The patient's footplate on a knee exerciser needs a backbone, and the same part has to hold the hand control when it is not in use. 600 a year.

Datum: the foot's pivot axis, on the centre line, measuring toward the toes.
- Carrier plate, on the back, from below the axis to 44: two M4 screws at ±10, 29, in slots that let this part sit up to 9 higher. Screw heads round the pivot need free space out to ±18 and up to 8.
- Footplate, on the front: M3 flat-head screws from the back at ±28, 90 and ±28, 186; M4 screws from the sole side at ±28, 8.
- Hand control, 78 wide, on the back: two 20 mm magnets on the centre line at 119 and 179 grip this part directly. Two M4 studs at ±9, 198 bear its weight.

The sole takes 150 N at 130. Stay within the flat of the footplate's back: 98 mm wide and up to 215. It is wiped daily.

The magnets must grip the part itself, which calls for steel; aluminium would need extra keeper plates. A flat blank of 4 mm S235, laser-cut and powder coated, does both jobs. It weighs about 0.5 kg, the price of holding the control this way.

The plate is 84 mm wide at the top and narrows to 68 mm at the heel. Set highest, the sole load has a 95 mm lever about the carrier's upper edge: 150 N x 95 mm = 14.3 N m. With about 73 mm of width there, the stress is 73 MPa.

A 40 mm wide notch, open below and reaching up to 20, clears the pivot's screw heads. The two legs beside it take the lower footplate screws. All M4 holes are tapped straight into the 4 mm plate, so no nuts are needed. The four M3 holes are countersunk, which keeps the back flat for the control.

CAD program (CadQuery, mm):

```python
"""Foot support. Steel, so that the handset's magnets hold on it; two studs bear its weight and the tug of its cord."""

import math
import cadquery as cq

SIDES = (-1, 1)
CARRIER_SLOT = (10, 29, 38)
SUPPORT_T = 4
SUPPORT_PLAN = [(42, 206, 10), (42, 120, 200), (34, -2, 5), (20, -2, 2), (20, 20, 12)]
SUPPORT_SCREWS, SOLE_SCREWS = ([(s * 28, y) for s in SIDES for y in rows] for rows in ((90, 186), (8,)))
HANDSET_AT = 144
DOCK_STUDS = [(s * 9, 54) for s in SIDES]


def both(half):
    """A whole outline, anticlockwise, from its right half listed from top to bottom."""
    return [(-x, y, r) for x, y, r in half] + [p for p in half[::-1] if p[0]]


def outline(points):
    """The closed outline of a ring of rounded corners (x, y, radius)."""
    spots = [cq.Vector(x, y, 0) for x, y, _ in points]
    path = cq.Workplane("XY")
    for k, (spot, point) in enumerate(zip(spots, points)):
        come = (spot - spots[k - 1]).normalized()
        go = (spots[(k + 1) % len(spots)] - spot).normalized()
        turn = come.getAngle(go)
        radius = point[2]
        back = radius * math.tan(turn / 2)
        entry = spot - come * back
        middle = spot + (go - come).normalized() * (radius * (1 / math.cos(turn / 2) - 1))
        leave = spot + go * back
        path = path.lineTo(entry.x, entry.y) if k else path.moveTo(entry.x, entry.y)
        path = path.threePointArc((middle.x, middle.y), (leave.x, leave.y))
    return path.close()


CARRIER_SCREWS = [(s * CARRIER_SLOT[0], CARRIER_SLOT[1]) for s in SIDES]
STUD_SCREWS = [(x, HANDSET_AT + y) for x, y in DOCK_STUDS]

part = outline(both(SUPPORT_PLAN)).extrude(SUPPORT_T)

# Clearance and countersink for ISO 10642 M3 screws
part = (
    part.faces(">Z")
    .workplane(origin=(0, 0, SUPPORT_T))
    .pushPoints(SUPPORT_SCREWS)
    .cskHole(3 * 1.1, 3 * 2.24, 90)
)

# M4 threads stand at the major diameter
part = (
    part.faces(">Z")
    .workplane(origin=(0, 0, SUPPORT_T))
    .pushPoints(CARRIER_SCREWS + STUD_SCREWS + SOLE_SCREWS)
    .hole(4)
)

result = part
```
